A robot's harness rises through the middle of its turning joint. This part keeps the cables away from the gears and the grease away from the cables. It stands still while the turret turns round it by ±175° at up to 148°/s.

Heights are from the underside of the base's deck, on the joint's axis.

- Deck: bore 64 H7, from 0 to 24, with a 0.8 chamfer that opens its upper edge to 65.6; the part is held here and nowhere else.
- Reducer output above it: bore 66, fixed.
- Gear and turret: bore 68, turning.
- A radial shaft seal for a 62 mm shaft runs at height 187 to 190, with grease below it.
- The turret's floor is at 212; the mouth must stand above it.
- The harness is 36 across, and must twist and slide freely without being cut.
- 300 a year.

Held at one end only and passing a 66 mm bore, the part wants to be a stiff, straight tube: C45 bright tube, 65 outside and 53 inside, turned at both ends. The bore leaves the 36 mm harness 17 mm of room to move.

- The lower 24 mm are turned to 64.09 and pressed into the deck, 0.09 over the bore's nominal size. The step to 65 can't set the height: it lies within the bore's chamfer, 65.6 across, and would sink 0.3 into it. A flat plate held against the deck's underside stops the sleeve flush instead.
- The top 44 mm are turned down to 62 for the seal. This land is induction-hardened, since dust and a lip wear soft steel. It is ground in one clamping with the pressed end, so that the lip runs true.
- The last 5 mm taper to 58.5, so the seal slides on without turning its lip. That is 0.5 short of the lead-in in DIN 3760, which goes down to about 58 on a 62 mm shaft: the taper must take 4 off the land, not 3.5.
- At 226 long, the sleeve stands 14 above the turret's floor.
- Both mouths of the bore have 0.8 chamfers for the cables.

The model, in CadQuery:

```python
"""J1 sleeve."""

import cadquery as cq

LEAD = 0.8  # lead-in chamfer
SLEEVE, SLEEVE_BORE, PRESS = 65, 53, 0.09
LAND, LAND_LENGTH = 62, 44  # the seal runs on the land
SEAL_LEAD, SEAL_LEAD_LENGTH = 3.5, 5  # off a land's diameter, and the taper's length
DECK_UNDER = 132
J1_OUTPUT = 156
J1_SLEEVE_TOP = 358


def turned(*profile):
    """A body of revolution about z through (diameter, z)."""
    return (
        cq.Workplane("XZ")
        .polyline([(d / 2, z) for d, z in profile])
        .close()
        .revolve(360, (0, 0, 0), (0, 1, 0))
    )


def sleeve_outside(seat, length):
    """A tube with one end turned down to be pressed in; the other has a hardened and ground land for a lip seal, and a lead-in of 20 degrees."""
    pressed, land = SLEEVE - 1 + PRESS, length - LAND_LENGTH
    return [
        (pressed - 1, 0),
        (pressed, 1.5),
        (pressed, seat),
        (SLEEVE, seat),
        (SLEEVE, land - (SLEEVE - LAND) / 2),
        (LAND, land),
        (LAND, length - SEAL_LEAD_LENGTH),
        (LAND - SEAL_LEAD, length),
    ]


def sleeve_inside(length):
    """Both mouths are eased for the cables."""
    return [
        (SLEEVE_BORE + 2 * LEAD, length),
        (SLEEVE_BORE, length - LEAD),
        (SLEEVE_BORE, LEAD),
        (SLEEVE_BORE + 2 * LEAD, 0),
    ]


def sleeve(seat, length):
    return turned(*sleeve_outside(seat, length), *sleeve_inside(length))


J1_SLEEVE = (J1_OUTPUT - DECK_UNDER, J1_SLEEVE_TOP - DECK_UNDER)

result = sleeve(*J1_SLEEVE)
```
